Six sounding pieces hang in a light wind chime, and a swinging disc knocks them. This one gives the second-highest note. The other five are to share its stock and tooling, so whatever is chosen here must suit notes from 1.5 to 2.3 kHz.

Requirements, measured from the point where the cord carries the piece:
- It hangs upright on a 1.2 mm cord that passes through it and rises on both sides to two fixings 70 mm higher and 17 mm apart.
- The disc strikes 65 mm below the cord. At rest its edge is 11.5 mm from the piece's axis; a gap of 6 to 9 mm is wanted.
- First note: 1.9 to 2.05 kHz.
- Mass: 10 g at most.
- A 20 N downward tug must not tear it off or cut the cord.
- Outdoors, some rain, warm metallic look.
- 50,000 a year.

Mass rules out a solid 8 mm bar: in aluminium, one of this length weighs 21 g. Drawn 6063 tube of 8 × 0.8 mm weighs 7.5 g and leaves a 7.5 mm gap to the disc.

Length sets the note. With K = √(8² + 6.4²)/4 = 2.56 mm and c about 5,050 m/s, f = 3.56·K·c/L² gives 1.97 kHz at 153 mm.

The cross hole is 15 mm from the upper end. The disc then strikes 80 mm down, at 52% of the length, where the tube bends most. A hole at the node, 34 mm down, would ring longer but move the blow well off the middle. The same 15 mm suits every length, so the jig needs one setting.

The hole is 2 mm for a 1.2 mm cord, countersunk to 2.8 mm on both sides to spare the braid. A 20 N tug puts about 20 MPa on the 0.4 mm lands that remain, which is little for this alloy.

The tube is sawn, drilled, then anodised and dyed gold; its open ends let the baths drain.

The model, in OpenSCAD:

```openscad
// Tube A.

$fn = 96;

TUBE_D = 8;
TUBE_HOLE_D = 2;
TUBE_HOLE_DOWN = 15;
TUBE_WALL = 0.8;
TUBE_SINK_D = 2.8;  // countersinks spare the cord
TUBE_LENGTH = 153;  // hangs midway between the staples "corner 1" and "corner 2"

eps = 0.01;

// Origin in the cross hole, which runs along x.
module make_tube(length) {
    difference() {
        translate([0, 0, TUBE_HOLE_DOWN - length])
            linear_extrude(length)
                difference() {
                    circle(d = TUBE_D);
                    circle(r = TUBE_D / 2 - TUBE_WALL);
                }

        rotate([0, 90, 0])
            cylinder(h = TUBE_D + 2 * eps, d = TUBE_HOLE_D, center = true);

        // 90 degree countersinks
        for (side = [-1, 1])
            rotate([0, side * 90, 0])
                translate([0, 0, TUBE_D / 2 - TUBE_SINK_D / 2])
                    cylinder(h = TUBE_SINK_D / 2 + eps, r1 = 0, r2 = TUBE_SINK_D / 2 + eps);
    }
}

make_tube(TUBE_LENGTH);
```
